Turn a piston's 30 mm stroke into 17 mm on each of three jaws, both ways. Datum: the piston axis and the jaws' guide floor, piston down.

Each jaw, 120° apart, has a T-slot leaning 17 in 30 toward the axis as it rises. Its outer face is 45 mm out at height 11.7. It is 26.6 mm wide and 10 deep, behind lips 10 thick with an 11.6 mm gap. The jaws begin 0.2 mm over the floor. Under it the housing's chamber goes down to −13.5, with an arm toward each jaw, 30 mm wide and reaching 62 mm from the axis, its corners rounded at 11 mm.

Below, a 43 mm bush tops out at −13. The piston's hub has its top at −54, with a 22 mm pilot bore 4.5 deep, an M16 screw and a 4 mm pin 17 mm off centre, toward a jaw. A lid lies at +42. Flats 33 mm from the axis, between the jaws, can take side load.

The piston gives 21.5 kN up and 20.3 kN down. It is greased, and lowered in from above. 200 a year.

The lid at 42, less 30 of travel and 0.3 of clearance, puts the top at 11.7, and the bush limits the underside to −12.3. So the arms are 24 mm high, but only 11.5 mm engages the jaws when down. There each head takes 6.8 kN axially, 11.7 kN square to the slide with a friction of 0.1, or about 80 MPa on the lips. Without friction it would be 13.8 kN and 93 MPa. That calls for hard faces: 16MnCr5, turned and milled in one piece with the rod, case-hardened and ground.

The heads are 26 mm wide on necks of 11. The necks' roots are drilled round at 4 mm, which narrows the necks to 7 just behind the heads, but spreads the stress and lets the grinding wheel run out. Where the 42.9 mm rod meets the arms, a rounded undercut 0.3 deep does the same.

Three pads, 12 mm wide, run on the flats with 0.05 mm play. In the rod's end the M16 thread begins 20 mm deep, so the screw has a length to stretch. An M8 thread on top takes a handle for lowering it in.

CAD program (build123d, mm):

```python
"""Wedge. The origin is on the rod's axis, level with the guide floor when closed."""

from math import atan2, cos, degrees, radians, sin, sqrt, tan
from build123d import *

JAW_ANGLES = (90, 210, 330)
FLAT_ANGLES = (30, 150, 270)
STROKE = 17
TRAVEL = 30  # of the piston
SLANT = degrees(atan2(STROKE, TRAVEL))
EDGE, FINE_EDGE = 0.5, 0.3  # chamfers on edges and lead-ins
M8 = (8, 1.25, 6.8)
M16 = (16, 2, 14)
DRILL_POINT = 140
SEAM_Z = 12
TOP_Z = 127
GUIDE_W, GUIDE_Z = 40, 85
NOSE_ROOM = 0.3
JAW_NOSE_TOP = TOP_Z - GUIDE_Z - NOSE_ROOM
WEDGE_D, WEDGE_H, WEDGE_CORNER_R = 114, 24, 4.5
WEDGE_TOP = JAW_NOSE_TOP - TRAVEL
WEDGE_UNDER = WEDGE_TOP - WEDGE_H
HOOK_AT = 45  # where a slide's outer face meets the wedge's top
HEAD_W = 26
HEAD_T = 10
NECK_W = 11
LIP_T = 10
HOOK_PLAY, HOOK_ROOM = 0.03, 0.3  # on the driving faces, and on the free ones
HOOK_ROOT_D, HOOK_ROOT_UNDERCUT = 4, 0.25
HOOK_ROOT_OFF = HOOK_ROOT_D / 2 - HOOK_ROOT_UNDERCUT
NECK_ROOTS = [(HEAD_T + HOOK_ROOT_OFF, NECK_W / 2), (HEAD_T + LIP_T + HOOK_ROOM, NECK_W / 2 + HOOK_ROOT_OFF)]
HEAD_LEAD = 1
PAD_W = 12
PAD_PLAY = 0.05
HANDLE_DEPTHS = (10, 13)  # M8 for a handle, to lower the wedge by
ROD_BORE, ROD_PLAY = 43, 0.1
ROD_D = ROD_BORE - ROD_PLAY
ROD_CLEAR_DEPTH, ROD_DEPTHS = 20, (44, 49)  # the thread begins deep in the rod, so that the screw has a length to stretch
UNDERCUT_W, UNDERCUT_R, UNDERCUT_DEPTH, UNDERCUT_RAMP = 2.5, 0.8, 0.3, 15  # DIN 509 E: a round root for the arms, and the grinding wheel's run-out
UNDERCUT_D = ROD_D - 2 * UNDERCUT_DEPTH
CHAMBER_FLAT = 33
CHAMBER_ARM = 62
PISTON_H = 19
SEAL_LEAD, SEAL_LEAD_RISE = 1.5, 0.7  # lead-in where an O-ring passes
HUB_HOLE = 17
PILOT_BORE = 22
PILOT_PLAY = 0.05
PILOT_L = 4
PILOT_D = PILOT_BORE - PILOT_PLAY
ROD_SHOULDER = SEAM_Z + PISTON_H - GUIDE_Z
ROD_END = ROD_SHOULDER - PILOT_L
PIN_AT = 17
PIN_FREE, PIN_FREE_DEPTH = 4.5, 5  # drilled, in the rod


def turned(angle, out, side=0.0):
    """The point that lies so far out along a ray from the axis, and so far to its left."""
    c, s = cos(radians(angle)), sin(radians(angle))
    return out * c - side * s, out * s + side * c


def above(z, points):
    return [Pos(x, y, z) for x, y in points]


def below(z, points):
    return [Pos(x, y, z) * Rot(180, 0, 0) for x, y in points]


PIN_SPOT = turned(JAW_ANGLES[0], PIN_AT)


def point_length(d, point=DRILL_POINT):
    return d / 2 / tan(radians(point / 2))


def revolved(outline):
    """A round body from its half section, (radius, height) point by point."""
    with BuildPart() as body:
        with BuildSketch(Plane.XZ):
            Polygon(*outline, align=None)
        revolve(axis=Axis.Z)
    return body.part


def drilled(d, depth, lead=0.0, point=DRILL_POINT):
    """A blind hole down from z = 0 with the drill's point, and a lead-in if one is given."""
    mouth = [(d / 2 + lead, 0), (d / 2, -lead)] if lead else [(d / 2, 0)]
    return revolved([(0, 0), *mouth, (d / 2, -depth), (0, -depth - point_length(d, point))])


def tapped(thread, depths):
    """A blind thread down from z = 0, and the tap drill's hole beyond it."""
    (d, _, core), (full, deep) = thread, depths
    return revolved([(0, 0), (d / 2, 0), (d / 2, -full), (core / 2, -full), (core / 2, -deep), (0, -deep - point_length(core))])


def sink(tool, places):
    """Takes a hole out of the piece being built at each place."""
    with Locations(*places):
        add(tool, mode=Mode.SUBTRACT)


def star(reach, width, angles=JAW_ANGLES):
    """Three arms, which point at the jaws unless other angles are given."""
    crotch = width / 2 / sqrt(3)
    corners = ((crotch, -width / 2), (reach, -width / 2), (reach, width / 2))
    return [turned(angle, out, side) for angle in angles for out, side in corners]


def wedge_outline(stock=0.0):
    """Three arms, and between them the three guide pads."""
    with BuildSketch() as outline:
        Polygon(*star(CHAMBER_ARM, HEAD_W), align=None)
        Polygon(*star(CHAMBER_FLAT - PAD_PLAY + stock, PAD_W, FLAT_ANGLES), align=None)
        fillet([v for v in outline.vertices() if Vector(v).length < HEAD_W], WEDGE_CORNER_R)
    return outline.sketch


def hook_plane(angle=0):
    """Square to a slanted slide: x across it, y out of its outer face."""
    down = (*turned(angle, sin(radians(SLANT))), -cos(radians(SLANT)))
    return Plane((*turned(angle, HOOK_AT), WEDGE_TOP), x_dir=(*turned(angle, 0, 1), 0), z_dir=down)


with BuildPart() as wedge:
    # Pilot, rod and disc, and the arms and pads that are left of the disc
    ramp = UNDERCUT_DEPTH / tan(radians(UNDERCUT_RAMP))
    with BuildSketch(Plane.XZ) as half:
        Polygon((0, ROD_END), (PILOT_D / 2 - FINE_EDGE, ROD_END), (PILOT_D / 2, ROD_END + FINE_EDGE), (PILOT_D / 2, ROD_SHOULDER),
                (ROD_D / 2 - SEAL_LEAD_RISE, ROD_SHOULDER), (ROD_D / 2, ROD_SHOULDER + SEAL_LEAD),
                (ROD_D / 2, WEDGE_UNDER - UNDERCUT_W), (UNDERCUT_D / 2, WEDGE_UNDER - UNDERCUT_W + ramp), (UNDERCUT_D / 2, WEDGE_UNDER),
                (WEDGE_D / 2 - HEAD_LEAD, WEDGE_UNDER), (WEDGE_D / 2, WEDGE_UNDER + HEAD_LEAD), (WEDGE_D / 2, WEDGE_TOP),
                (0, WEDGE_TOP), align=None)
        fillet([v for v in half.vertices() if abs(v.X - UNDERCUT_D / 2) < 0.01], UNDERCUT_R)
    revolve(axis=Axis.Z)
    with BuildSketch(Plane.XY.offset(WEDGE_TOP)):
        Circle(WEDGE_D)
        add(wedge_outline(), mode=Mode.SUBTRACT)
    extrude(amount=-WEDGE_H - EDGE, mode=Mode.SUBTRACT)

    # Each arm's slanted outer face with its lead-ins, and the two round-rooted grooves that leave its T-head
    for angle in JAW_ANGLES:
        with BuildSketch(hook_plane(angle)):
            with Locations((0, -HOOK_PLAY)):
                Rectangle(GUIDE_W, WEDGE_H, align=(Align.CENTER, Align.MIN))
            with Locations((-HEAD_W / 2, -HOOK_PLAY), (HEAD_W / 2, -HOOK_PLAY)):
                RegularPolygon(HEAD_LEAD, 4)
            with Locations((-HEAD_W / 2, HOOK_PLAY - HEAD_T), (HEAD_W / 2, HOOK_PLAY - HEAD_T)):
                Rectangle(HEAD_W - NECK_W, HOOK_PLAY + LIP_T + HOOK_ROOM, align=(Align.CENTER, Align.MAX))
            with Locations(*[(way * side, -behind) for behind, side in NECK_ROOTS for way in (-1, 1)]):
                Circle(HOOK_ROOT_D / 2)
        extrude(amount=2 * WEDGE_H, both=True, mode=Mode.SUBTRACT)

    # Threads for the handle and the piston's screw, and the hole for its pin
    sink(tapped(M8, HANDLE_DEPTHS), above(WEDGE_TOP, [(0, 0)]))
    sink(tapped(M16, ROD_DEPTHS), below(ROD_END, [(0, 0)]))
    sink(drilled(HUB_HOLE, ROD_CLEAR_DEPTH), below(ROD_END, [(0, 0)]))
    sink(drilled(PIN_FREE, PIN_FREE_DEPTH, FINE_EDGE), below(ROD_SHOULDER, [PIN_SPOT]))

result = wedge.part
```
